This part joins the column of a bench-mounted robot arm to its foot plate. The column is a rectangular tube, 80 × 100 mm outside with 3 mm walls and 2 mm inside corner radii, and it stands on the foot. The part sits inside it, on the same face. Take the foot's top face and the tube's centre as datum. The foot, 8 mm thick, has countersunk holes for M5 screws from below at (±30, ±30). The two 100 mm wide walls of the tube have countersunk holes for M4 screws, 6 mm above the foot and 16 mm each side of the middle. If the hand runs into something and the shoulder drives stall, the joint sees about 45 N m of bending. Indoor use, five a year.

The tube's own end carries the weight, so this piece has to locate the tube and hold it down. It is milled from 6061 plate, 12 mm thick, which gives the M5 threads their full depth and puts the M4 screws at half height.

Outside it measures 73.8 × 93.8 mm, 0.1 mm clear of the tube on each side. Its corners have a radius of 5 mm, so they can't foul the tube's 2 mm inside corners. At 45 N m each M4 screw sees roughly 300 N, which is little for its size.

A window of 46 × 72 mm takes out about 100 g. It leaves 13.9 mm of metal behind the M4 holes, which are 12.1 mm deep to the drill's tip, so they stay blind. The window's 14 mm corner radii keep metal round the M5 holes: about 6 mm on the inside and 4.4 mm to the outer faces. The M4 holes, at ±16 mm, pass well clear of the M5 holes at ±30 mm.

CAD program (FreeCAD, mm):

```python
"""Column shoe. z = 0 is the foot's underside, so the foot's top face, the brief's datum, is at z = 8."""

import math
import FreeCAD as App
import Part
from FreeCAD import Vector

X = Vector(1, 0, 0)
Z = Vector(0, 0, 1)
PITCH = {4: 0.7, 5: 0.8}

FOOT_T = 8
SHOE_SQUARE = 60
COLUMN_X, COLUMN_R = 80, 5
COLUMN_Y = 100
COLUMN_WALL = 3
PLUG_X, PLUG_Y = COLUMN_X - 2 * COLUMN_WALL - 0.2, COLUMN_Y - 2 * COLUMN_WALL - 0.2  # what enters the tube
SHOE_T, SHOE_WINDOW = 12, (46, 72, 14)
FOOT_SCREWS = [Vector(x, y, FOOT_T) for x in (-SHOE_SQUARE / 2, SHOE_SQUARE / 2) for y in (-SHOE_SQUARE / 2, SHOE_SQUARE / 2)]
SHOE_SCREWS = [(Vector(s * PLUG_X / 2, y, FOOT_T + SHOE_T / 2), X * s) for s in (1, -1) for y in (-16, 16)]


def centred(u, v, r, z0, z1):
    """A block centred on the z axis, with its upright edges rounded."""
    block = Part.makeBox(u, v, z1 - z0, Vector(-u / 2, -v / 2, z0))
    return block.makeFillet(r, [e for e in block.Edges if e.BoundBox.ZLength > (z1 - z0) / 2])


def tapped(point, out, m, depth):
    """A blind tapped hole that runs from its mouth against out."""
    r, core = m / 2, (m - PITCH[m]) / 2
    drilled = depth + 3 * PITCH[m]  # a blind tap needs room under its tip
    tip = drilled + core * math.tan(math.radians(31))
    profile = Part.makePolygon([
        Vector(0, 0, 0),
        Vector(r, 0, 0),
        Vector(r, 0, -depth),
        Vector(core, 0, -depth),
        Vector(core, 0, -drilled),
        Vector(0, 0, -tip),
        Vector(0, 0, 0),
    ])
    hole = Part.Face(profile).revolve(Vector(0, 0, 0), Z, 360)
    hole.Placement = App.Placement(point, App.Rotation(Z, out))
    return hole


shoe = centred(PLUG_X, PLUG_Y, COLUMN_R, FOOT_T, FOOT_T + SHOE_T)
shoe = shoe.cut(centred(*SHOE_WINDOW, FOOT_T, FOOT_T + SHOE_T))

for point in FOOT_SCREWS:
    shoe = shoe.cut(Part.makeCylinder(5 / 2, SHOE_T, point))
for point, out in SHOE_SCREWS:
    shoe = shoe.cut(tapped(point, out, 4, 9))

result = shoe.removeSplitter()
Part.show(result)
```
